This is the front of a humanoid robot's trunk cover: breast, flanks and shoulders. Datum: middle of the waist flange, x forward, y left, z up.

- Side plates: outer faces at y ±100, with an M3 thread in each at (x 0, z 18).
- Front tray: its front face lies at x 53, with M3 clearance holes at (y ±80, z 196), screwed from behind.
- Inside, a metal bow that takes falls reaches x 105 between z 203 and 225.
- Arms: a dome 133 mm across turns in each side at y ±146, about an axis at x 0, z 255.
- Belly shell below: its top edge at z 5.9 is 236 mm wide and 198 deep.
- Back shell: its edge runs from x −44 at the bottom to −76 between z 180 and 232, and lies at −45 from z 255 up. Above z 270 a collar covers the neck; seen from above, its edge spans x −76 to 80 and y ±97, with rounded corners.
- It goes on from the front, before the arms, and comes off for service.
- 50 a year, painted to match its neighbours.

The arm openings are what people see close up, so I want no seam in their front. Breast, flanks and shoulders are one piece, and each flank flares out round five sixths of a ring of 67 mm radius, 0.5 mm clear of the dome. The back shell closes the rest, so the seam lies round at the back. The shell is still wider than the side plates there, so it slides on from the front. Its edge stops 0.6 mm short of the back shell and the collar, the same gap as over the belly shell. Cut on their own edge lines, it would have no gap at all, and with paint and the printer's tolerance they would bind.

At fifty a year I print it in a tough resin and paint it. The wall is 2.5 mm. The bow takes the falls, so the shell only has to hold its shape.

Two M3 screws sit in wells low on the flanks. Higher up, two 11 mm posts reach back from the breast to the tray, with seats for bonded brass inserts. Their screws come from behind, so the breast stays clean. A groove 1.2 mm wide and 0.8 deep outlines a flush panel on the right flank.

The model, in FreeCAD:

```python
"""Chest shell. Breast, flanks and shoulders in one piece."""

import math
import FreeCAD as App
import Part
from FreeCAD import Vector

LEFT, RIGHT = 1, -1
X, Y, Z = Vector(1, 0, 0), Vector(0, 1, 0), Vector(0, 0, 1)
SHOULDER_Z = 255  # shoulder centres above the waist flange
CLEAR = {2: 2.4, 3: 3.4, 4: 4.5, 5: 5.5, 6: 6.6}
COUNTERBORE = {2: 4.4, 3: 6, 4: 8, 5: 9.5, 6: 11}
SIDE_PLATE_Y, SIDE_PLATE, TORSO_HALF = 92, 8, 50
TRAY = 3
WALL = 2.5
INSERT = 4
INSERT_LENGTH = 6
SEAM, SEAM_DEPTH = 1.2, 0.8
TORSO_ROWS = [
    (-116, -90, 102, -111, 111, 3), (-50, -91, 104, -114, 114, 3), (0, -92, 106, -118, 118, (3, 2.8)), (75, -100, 108, -129.5, 129.5, (3.1, 2.7)),
    (135, -108, 110, -138.5, 138.5, (3.2, 2.8)), (195, -113, 117, -144.5, 144.5, (3.3, 3)), (245, -110, 106, -145, 145, 3.4),
    (285, -96, 88, -145, 145, 3.5), (310, -77, 67, -142, 142, 3.3),
    (324, -66, 57, -126, 126, 2.8), (333, -60, 52, -96, 96, 2.4), (344, -57, 49, -64, 64, 2.2), (358, -56, 48, -49, 49, 2.2),
]
ARM_HOLE, ARM_HOLE_Y, ARM_FLARE = 67, 146, (100, 86, 72)  # the chest flares to each arm hole from an oval: its y, half length and half height
BELLY_SEAM_Z = 6.5
CHEST_SCREW_Z, CHEST_POSTS = 18, [(-80, 196), (80, 196)]
CHEST_HATCH = (-24, 18, 92, 126)


def polar(radius, degrees):
    return radius * math.cos(math.radians(degrees)), radius * math.sin(math.radians(degrees))


def anticlockwise(corners):
    area = sum(a[0] * b[1] - a[1] * b[0] for a, b in zip(corners, [*corners[1:], corners[0]]))
    return list(corners) if area >= 0 else list(corners)[::-1]


def outline(corners):
    """The face inside a belt laid round corners (u, v) and circles (u, v, radius); a negative radius is a hollow."""
    circles = [(Vector(c[0], c[1], 0), c[2] if len(c) > 2 else 0) for c in anticlockwise(corners)]
    runs, edges = [], []
    for (a, ra), (b, rb) in zip(circles, circles[1:] + circles[:1]):
        turn = App.Rotation(Z, -math.degrees(math.acos((ra - rb) / (b - a).Length)))
        out = turn.multVec((b - a).normalize())
        runs.append((a + out * ra, b + out * rb))
    for (start, end), (following, _), (centre, radius) in zip(runs, runs[1:] + runs[:1], circles[1:] + circles[:1]):
        edges.append(Part.LineSegment(start, end).toShape())
        if (following - end).Length > 1e-6:
            middle = centre + (end + following - centre * 2).normalize() * abs(radius)
            edges.append(Part.Arc(end, middle, following).toShape())
    return Part.Face(Part.Wire(edges))


def filleted(points, radius=0):
    """The corners of a polygon, rounded; a third number is a corner's own radius."""
    points, corners = anticlockwise(points), []
    for k, point in enumerate(points):
        before, here, after = (Vector(p[0], p[1], 0) for p in (points[k - 1], point, points[(k + 1) % len(points)]))
        r, a, b = point[2] if len(point) > 2 else radius, (before - here).normalize(), (after - here).normalize()
        centre = here + (a + b) * (r / abs(a.cross(b).z))
        corners.append((centre.x, centre.y, math.copysign(r, b.cross(a).z)))
    return corners


def oblong(u0, u1, v0, v1, radius=0):
    return filleted([(u0, v0), (u1, v0), (u1, v1), (u0, v1)], radius)


def prism(axis, start, end, corners):
    """An outline in (x, z) or (x, y), extruded along "y" or "z"."""
    face, way = outline(corners), {"y": Y, "z": Z}[axis]
    if axis == "y":
        face.rotate(Vector(0, 0, 0), X, 90)
    face.translate(way * start)
    return face.extrude(way * (end - start))


def posts(diameter, height, spots):
    """A cylinder on each spot, which is a place and the way the cylinder points."""
    return [Part.makeCylinder(diameter / 2, height, at, way) for at, way in spots]


def raised(spots, height):
    return [(at + way * height, way) for at, way in spots]


def eased(rows, count):
    """Rows at even steps, on curves that pass through the given ones and never overshoot them."""
    steps = [math.hypot(*sorted(abs(v - u) for u, v in zip(a[:6], b[:6]))[-3:]) for a, b in zip(rows, rows[1:])]
    rates = [[(v - u) / h for u, v in zip(a, b)] for a, b, h in zip(rows, rows[1:], steps)]
    slopes = [rates[0], *([2 * p * q / (p + q) if p * q > 0 else 0 for p, q in zip(a, b)] for a, b in zip(rates, rates[1:])), rates[-1]]
    out = []
    for i in range(count):
        s, k = i * sum(steps) / (count - 1), 0
        while k < len(steps) - 1 and s > steps[k]:
            s, k = s - steps[k], k + 1
        t, h = s / steps[k], steps[k]
        out.append([(1 + 2 * t) * (1 - t) ** 2 * a + t * (1 - t) ** 2 * h * p + t * t * (3 - 2 * t) * b + t * t * (t - 1) * h * q
                    for a, b, p, q in zip(rows[k], rows[k + 1], slopes[k], slopes[k + 1])])
    return out


def skin(rows, under=0.0):
    """The smooth solid lofted through the rows, or the one that lies so far under its surface."""
    rows = [(r[3], r[0], r[4], r[0], r[1], r[2], *(r[5] if isinstance(r[5], tuple) else (r[5], r[5]))) for r in rows]
    around, net, wires = 28, [], []
    for y0, z0, y1, z1, x0, x1, *full in eased(rows, 2 * len(rows)):
        ways = [polar(1, 225 + 360 * k / around) for k in range(around)]
        rim = [Vector(c, s, 0) * (abs(c) ** n + abs(s) ** n) ** (-1 / n) for c, s in ways for n in [full[c > 0]]]
        net.append([Vector(x0 + x1 + (x1 - x0) * p.x, y0 + y1 + (y1 - y0) * p.y, z0 + z1 + (z1 - z0) * p.y) * 0.5 for p in rim])
    for i, loop in enumerate(net):
        square, points = (loop[7] - loop[0]).cross(loop[14] - loop[0]).normalize(), []
        for k, p in enumerate(loop):
            across, along = loop[(k + 1) % around] - loop[k - 1], net[min(i + 1, len(net) - 1)][k] - net[max(i - 1, 0)][k]
            level, normal = square.cross(across).normalize(), along.cross(across).normalize()
            lean = normal.dot(level)
            if i in (0, len(net) - 1):  # end sections stay in their planes
                points.append(p + level * (under / max(abs(lean), 0.5)))
            else:
                points.append(p + normal * (math.copysign(1, lean) * under))
        curve = Part.BSplineCurve()
        curve.interpolate(Points=points, PeriodicFlag=True, Parameters=[float(k) for k in range(around + 1)])
        wires.append(Part.Wire([curve.toShape()]))
    return Part.makeLoft(wires, True, False, False, 8)


def screw_wells(shape, spots, thread=3):
    """A well down each boss, with a floor of one wall for the screw's head."""
    shape = shape.cut(posts(CLEAR[thread], WALL, spots))
    return shape.cut(posts(COUNTERBORE[thread] + 0.5, 150, raised(spots, WALL)))


def insert_seats(shape, spots):
    """Blind holes for the brass threads that are bonded into a shell."""
    shape = shape.cut(posts(INSERT + 0.1, INSERT_LENGTH, spots))
    return shape.cut(posts(CLEAR[3], INSERT_LENGTH + 3, spots))


COLLAR_LINE = filleted([(80, -48, 40), (80, 48, 40), (34, 97, 40), (-50, 97, 25), (-76, 48, 18), (-76, -48, 18), (-50, -97, 25), (34, -97, 40)])
# Its seam lies round the back, 0.6 off the back shell's edge
CHEST_LINE = [(150, BELLY_SEAM_Z), (150, 400), (-44.4, 400), (-44.4, SHOULDER_Z - 0.3), (-75.4, 231.7), (-75.4, 180), (-61.4, 52.1), (-43.35, BELLY_SEAM_Z)]
CHEST_SPOTS = [(Vector(0, side * (SIDE_PLATE_Y + SIDE_PLATE), CHEST_SCREW_Z), Y * side) for side in (LEFT, RIGHT)]
CHEST_POST_SPOTS = [(Vector(TORSO_HALF + TRAY, y, z), X) for y, z in CHEST_POSTS]


def torso_form(under=0.0):
    """The trunk with its flares to the arm holes."""
    root, half_length, half_height = ARM_FLARE
    centre = Vector(0, root, SHOULDER_Z)
    oval = Part.Ellipse(centre - X * (half_length - under), centre + Z * (half_height - under), centre).toShape()
    hole = Part.makeCircle(ARM_HOLE + WALL - under)
    hole.Placement = App.Placement(Vector(0, ARM_HOLE_Y, SHOULDER_Z), App.Rotation(Z * -1, X * -1, Y, "ZXY"))
    flare = Part.makeLoft([Part.Wire([oval]), Part.Wire([hole])], True, False, False, 8)
    return skin(TORSO_ROWS, under).fuse([flare, flare.mirror(Vector(0, 0, 0), Y)])


chest = torso_form().cut(torso_form(WALL).cut(posts(11, 150, CHEST_SPOTS + CHEST_POST_SPOTS)))
chest = chest.common(prism("y", -200, 200, CHEST_LINE))
chest = chest.cut(prism("z", 270, 400, [(x, y, r + 0.6) for x, y, r in COLLAR_LINE]))  # 0.6 off the collar's edge
chest = screw_wells(chest, CHEST_SPOTS)
chest = insert_seats(chest, CHEST_POST_SPOTS)
x0, x1, z0, z1 = CHEST_HATCH  # the seam round a flush cover, which is one piece with the shell
seam = prism("y", -160, -100, oblong(x0, x1, z0, z1, 4)).cut(prism("y", -160, -100, oblong(x0 + SEAM, x1 - SEAM, z0 + SEAM, z1 - SEAM, 4 - SEAM)))
chest = chest.cut(seam.cut(skin(TORSO_ROWS, SEAM_DEPTH)))

result = chest
Part.show(result)
```
